The deck closes the top of a robot's sealed hull and carries a tool tray. Lengths run forward from the tray's rear bolt row, widths from the centre plane.

The tray is held by M10 bolts at 0 and 818 mm, at -170, 0 and 170 mm across; its cross rails press down with up to 5.7 kN in all. The hull walls stand under the deck at 190 to 192.5 mm either side, and the hull's front wall at 984 to 986.5 mm. Cowl sheets meet it at -37 and 989 mm, and at 215 mm either side.

An equipment shelf, 603 x 328 mm, must pass in from above at 159 to 762 mm. A stop button reaches through at 937 mm, 100 mm right of centre. Two lids have M6 screws: 203 mm either side, five over 729 mm about 411.5 mm and two over 113 mm about 914.5 mm, plus one at the middle of each end. Hose spray must stay out. 60 a year.

A flat sheet does this job, because the rails reach across both walls and the walls take the tray's weight. I laser-cut it from 2.5 mm S355, 1,026 x 430 mm, and weld it to walls and cowl.

Two openings serve the two needs. The main one is 705 x 336 mm and lets the shelf through with 4 mm at each side. The front one, 89 x 336 mm, gives room for the stop button. Between them stays a strip 106 mm wide for the front bolt row; behind the main opening 96 mm is left for the rear row. Corners have a 10 mm radius.

The openings end 22 mm inside the walls, so the deck has a ledge for the lids' seals. The side rows of lid screws fall outside the walls and never enter the bay. Only the four end screws and the tray bolts do, and these need closed nuts. Holes are 6.6 and 11 mm.

The model, in FreeCAD:

```python
"""Deck. X runs forward from a point 334 mm ahead of the tray's rear bolt row, Y to the left and Z up from the underside."""

import FreeCAD as App
import Part
from FreeCAD import Vector

SIDES = (-1, 1)  # right, left
CLEAR = {3: 3.4, 4: 4.5, 5: 5.5, 6: 6.6, 8: 9, 10: 11, 12: 13}  # clearance holes
HULL_T = 2.5
DECK_N = 215
DECK_X = (-371, 655)
HATCHES = [(-275, 430), (536, 625)]  # from and to along the deck
HATCH_N = 168
LID_LAP = 24
LID_SCREW_N = 203
LID_SCREWS = (5, 2)  # along each side of each lid
RAIL_X = (-334, 484)
TRAY_BOLTS = [(x, y) for x in RAIL_X for y in (-170, 0, 170)]


def lid_screws(k):
    """Screws of a lid, about its middle: a row outside each hull wall and one at each end."""
    half = (HATCHES[k][1] - HATCHES[k][0] + LID_LAP) / 2
    row = [-half + 2 * half * i / (LID_SCREWS[k] - 1) for i in range(LID_SCREWS[k])]
    return [(x, s * LID_SCREW_N) for s in SIDES for x in row] + [(-half, 0), (half, 0)]


LID_X = [(a + b) / 2 for a, b in HATCHES]
DECK_SCREWS = [(LID_X[k] + x, y) for k in range(2) for x, y in lid_screws(k)]

deck = Part.makeBox(DECK_X[1] - DECK_X[0], 2 * DECK_N, HULL_T, Vector(DECK_X[0], -DECK_N, 0))

cuts = []
for rear, front in HATCHES:
    hatch = Part.makeBox(front - rear, 2 * HATCH_N, HULL_T, Vector(rear, -HATCH_N, 0))
    corners = [e for e in hatch.Edges if e.BoundBox.ZLength > HULL_T / 2]
    cuts.append(hatch.makeFillet(10, corners))
for x, y in TRAY_BOLTS:
    cuts.append(Part.makeCylinder(CLEAR[10] / 2, HULL_T, Vector(x, y, 0)))
for x, y in DECK_SCREWS:
    cuts.append(Part.makeCylinder(CLEAR[6] / 2, HULL_T, Vector(x, y, 0)))

result = deck.cut(cuts)
Part.show(result)
```
